Please design the intermediate shaft of a two-stage wheel drive. It turns at 652 rpm in fluid grease with 21 N m, 55 N m at peak.

Take the first gear's inner face as z = 0, positive towards the wheel:

- ball bearing, bore 20, z −27 to −13, its inner ring to be held endwise with a shim ring outside it;
- gear, bore 20, z −13 to 0, with a key 6 × 6 × 12;
- needle bearing for a 25 mm shaft, z 1.3 to 21.3, without an inner ring;
- cover bore 26, up to z 28;
- internal ring gear, 76 teeth, module 2, 20°, profile shift 0.4, z 29 to 51, on 63 mm centres with this shaft.

A sealing cap stands at z −31.5 and a wall at z 53.5. The shaft goes in from the wheel's side. Peak tooth force is 4,200 N, tangential. We can't grind teeth. Yearly need: 1,000.

Needles run straight on this shaft and its small pinion is heavily loaded, so both need a hard skin. I turn it from 16MnCr5, hob the pinion in one piece with it, case-harden, and grind the seats.

Centres of 63 and a 76-tooth ring at module 2 leave 76 − 63 = 13 teeth. A profile shift of 0.4 matches the ring and thickens the tooth roots. The tips are cut back by 0.2 to 31.2 across, so they don't harden right through. Teeth are 0.08 thin to allow for the quench.

The neck before the pinion is 22 across, just under the 22.6 root, and 7 long, so a hob of up to 40 across can run out: it reaches √(1.2 × 38.8) = 6.8 past the teeth. One of 63 would reach 8.6 and nick the end of the needles' seat, so the hob must be a small one. At the peak the flank takes 4,200 N / cos 20° = 4,470 N, and the neck sees 4,470 N × 18 mm / 1,045 mm³ = 77 MPa in bending.

The step from 20 to 25 is the gear's shoulder. Beyond the ball bearing a circlip groove, with the shim, holds the stack together. Centre holes at both ends serve turning and grinding.

The model, in build123d:

```python
"""Countershaft.

A station is a z of this program, which is the brief's z less 51: the first gear's inner face is at -51 here. Positive is towards the wheel in both.
"""

import math
from build123d import *

PRESSURE_ANGLE = 20
BACKLASH = 0.08
SECOND_MODULE = 2
PINION_TEETH = 13
SECOND_SHIFT = 0.4
TIP_CUT = 0.2  # off the pinion's tips, which leaves a land of 1 with a tough core
BEARING_6204 = (20, 47, 14)
NEEDLES = (25, 32, 20)  # HK2520: 19 kN dynamic, 32.5 kN static, against 3.4 kN at the rated torque and 9 at the peak
CLIP_20 = (19, 1.2, 1.3, 2.6)
GEAR_KEY = (6, 12, 3.5, 2.8)
SEAT_FLOOR = -78
COUNTER_START = -81.5
COUNTER_NECK_D, COUNTER_NECK = 22, -29  # where the hob runs out
PINION = (-22, 1.5)
GEAR = (-65, -51)
SHIM = (20, 28, 0.5)  # DIN 988, chosen from 0.2 to 0.8 so that the circlip just enters
BEARING_PRESS = 0.01
RELIEF_W, RELIEF_DEPTH = 1.5, 0.3  # at ground shoulders
CENTRE_HOLE = 4
COUNTER_BEARING_END = SEAT_FLOOR + BEARING_6204[2]
GEAR_HUB_START = COUNTER_BEARING_END
GEAR_KEY_STATION = (GEAR_HUB_START + GEAR[1]) / 2


def polar(diameter, angle):
    return diameter / 2 * math.cos(math.radians(angle)), diameter / 2 * math.sin(math.radians(angle))


def tip_diameter(module, teeth, shift):
    return module * (teeth + 2 + 2 * shift)


def relief(diameter, shoulder, way):
    """The corners of a relief groove between a shaft's seat and its shoulder, in the order of the stations; way is +1 if the seat lies at higher stations."""
    root, start = diameter - 2 * RELIEF_DEPTH, shoulder + way * RELIEF_W
    return [(diameter, start), (root, start), (root, shoulder)][::-way]


def centre_hole(end, way):
    """The corners of a 60 degree centre hole, in the order of the half section's outline; way is +1 at the shaft's higher end."""
    return [(CENTRE_HOLE, end), (0, end - way * CENTRE_HOLE / 2 / math.tan(math.radians(30)))][::way]


def clip_groove(diameter, clip, start):
    return [(diameter, start), (clip[0], start), (clip[0], start + clip[2]), (diameter, start + clip[2])]


PINION_D = tip_diameter(SECOND_MODULE, PINION_TEETH, SECOND_SHIFT) - 2 * TIP_CUT
COUNTER_SEAT_D = BEARING_6204[0] + BEARING_PRESS
COUNTER_CLIP = SEAT_FLOOR - SHIM[2] - CLIP_20[2]
COUNTERSHAFT = [
    (COUNTER_SEAT_D, COUNTER_START, 0.4), *clip_groove(COUNTER_SEAT_D, CLIP_20, COUNTER_CLIP), *relief(COUNTER_SEAT_D, GEAR[1], -1),
    (NEEDLES[0], GEAR[1], 0.5), (NEEDLES[0], COUNTER_NECK), (COUNTER_NECK_D, COUNTER_NECK), (COUNTER_NECK_D, PINION[0]),
    (PINION_D, PINION[0], 1), (PINION_D, PINION[1], 1)]


def outline(section):
    """A half section as (radius, station), with its chamfers cut."""
    corners, points = [Vector(p[0] / 2, p[1]) for p in section], []
    for k, (corner, p) in enumerate(zip(corners, section)):
        if len(p) > 2:
            points += [corner + (corners[(k + step) % len(corners)] - corner).normalized() * p[2] for step in (-1, 1)]
        else:
            points.append(corner)
    return [(p.X, p.Y) for p in points]


def half_section(section):
    with BuildSketch(Plane.XZ) as sketch:
        with BuildLine():
            Polyline(*outline(section), close=True)
        make_face()
    return sketch.sketch


def radial(angle, diameter, z):
    """The plane that touches a cylinder round the shaft's axis, facing outward."""
    return Plane((*polar(diameter, angle), z), x_dir=(0, 0, 1), z_dir=(*polar(2, angle), 0))


def flank(module, teeth, shift, root_d, tip_d, thinning):
    """Points of an involute flank from root to tip, as (diameter, degrees from the tooth's middle)."""
    alpha = math.radians(PRESSURE_ANGLE)
    base_d = module * teeth * math.cos(alpha)
    half = (math.pi / 2 + 2 * shift * math.tan(alpha) - thinning / module) / teeth + math.tan(alpha) - alpha
    first, last = (math.sqrt(max(d / base_d, 1) ** 2 - 1) for d in (root_d, tip_d))
    rolls = [first + (last - first) * k / 4 for k in range(5)]
    return [(base_d * math.hypot(1, t), math.degrees(half - t + math.atan(t))) for t in rolls]


def toothed(module, teeth, shift, thinning=BACKLASH, root_d=None, tip_d=None):
    """The outline of a spur gear, with a tooth on +x."""
    root_d, tip_d = root_d or module * (teeth - 2.5 + 2 * shift), tip_d or tip_diameter(module, teeth, shift)
    points, pitch = flank(module, teeth, shift, root_d, tip_d, thinning), 360 / teeth
    (foot_d, foot), top = points[0], points[-1][1]
    tooth = [Edge.make_spline([Vector(polar(d, side * a)) for d, a in points]) for side in (-1, 1)]
    tooth.append(Edge.make_three_point_arc(*[polar(tip_d, a) for a in (-top, 0, top)]))
    tooth.append(Edge.make_three_point_arc(*[polar(root_d, a) for a in (foot, pitch / 2, pitch - foot)]))
    if foot_d > root_d + 0.01:
        tooth += [Edge.make_line(polar(root_d, a), polar(foot_d, a)) for a in (-foot, foot)]
    return Face(Wire([edge.rotate(Axis.Z, k * pitch) for k in range(teeth) for edge in tooth]))


def tooth_gaps(module, teeth, shift):
    """What the hob takes out of a blank."""
    tip_d = tip_diameter(module, teeth, shift)
    with BuildSketch() as sketch:
        Circle(tip_d / 2 + 1)
        add(toothed(module, teeth, shift, tip_d=tip_d + 0.2), mode=Mode.SUBTRACT)
    return sketch.sketch


def at_station(sketch, z):
    return Pos(0, 0, z) * sketch


def keyway(key, shaft_d, z):
    """The seat of a key on the +x side of a shaft."""
    with BuildPart() as seat:
        with BuildSketch(radial(0, shaft_d - 2 * key[2], z)):
            SlotOverall(key[1], key[0])
        extrude(amount=key[0])
    return seat.part


with BuildPart() as shaft:
    revolve(half_section(centre_hole(COUNTER_START, -1) + COUNTERSHAFT + centre_hole(PINION[1], 1)), Axis.Z)
    extrude(at_station(tooth_gaps(SECOND_MODULE, PINION_TEETH, SECOND_SHIFT), PINION[0]), PINION[1] - PINION[0], mode=Mode.SUBTRACT)
    add(keyway(GEAR_KEY, BEARING_6204[0], GEAR_KEY_STATION), mode=Mode.SUBTRACT)

result = shaft.part
```
